Each of the truck's two lift cylinders stands on a bracket inside a corner of the mast. Design that bracket; 80 a year, one shape for left and right.

Take the cylinder's axis as datum, with z 0 where its foot stands. The cylinder is 80 mm in diameter and has an M16 thread in its foot, fastened from below. The mast offers two vertical steel faces: one 75 mm behind the axis, the other 57 mm to the outer side. The inner side is open, but a chain and hoses run further in, so stay within 70 mm of the axis there. In front, the cross-ties of the mast's moving stage pass 70 mm from the axis, so stay clear of them.

The cylinder pushes down with 53 kN at its peak, tens of thousands of times.

Two walls meet beside the cylinder, so the bracket can be a plain shelf welded to both. I flame-cut it from 30 mm S355.

It reaches from the rear wall to 55 mm in front of the axis, and from the side wall to 55 mm inside it: 112 × 130 mm. That supports the whole 80 mm foot with 15 mm to spare. The free corner is rounded by 30 mm.

Thickness follows from bending. If the side wall carried everything, 53 kN at 57 mm would bend a 130 mm wide root with 53,000 × 57 / (130 × 30² / 6) = 155 MPa. The rear wall shares the load, so the real figure is lower, which the many lifts call for.

The M16 screw only locates the cylinder, through a 17.5 mm hole. With no thread or recess on either face, the same plate turned over serves the other side.

The model, in CadQuery:

```python
"""Ram foot, drawn with its underside on z = 0; the cylinder stands on its top face, at z = 30."""

import cadquery as cq

CLEAR = {3: 3.4, 4: 4.5, 5: 5.5, 6: 6.6, 8: 9, 10: 11, 12: 13.5, 16: 17.5, 20: 21.5}
SIDE_X = 545
MAST_FACE = 1650
TIE_T = 15
MAST_BACK = MAST_FACE + TIE_T
MAST_SHIM = 3
MAST_X = SIDE_X - MAST_SHIM
CHEEK_T = 20
RAM_AT = (465, 1740)
RAM_FOOT = 30


rear, out = MAST_BACK - RAM_AT[1], MAST_X - CHEEK_T - RAM_AT[0]
plate = (
    cq.Workplane("XY")
    .polyline([(-55, rear), (out, rear), (out, 55), (-55, 55)])
    .close()
    .extrude(RAM_FOOT)
    .edges("|Z and <X and >Y")
    .fillet(30)
    .faces(">Z")
    .workplane(origin=(0, 0, 0))
    .hole(CLEAR[16])
)

result = plate
```
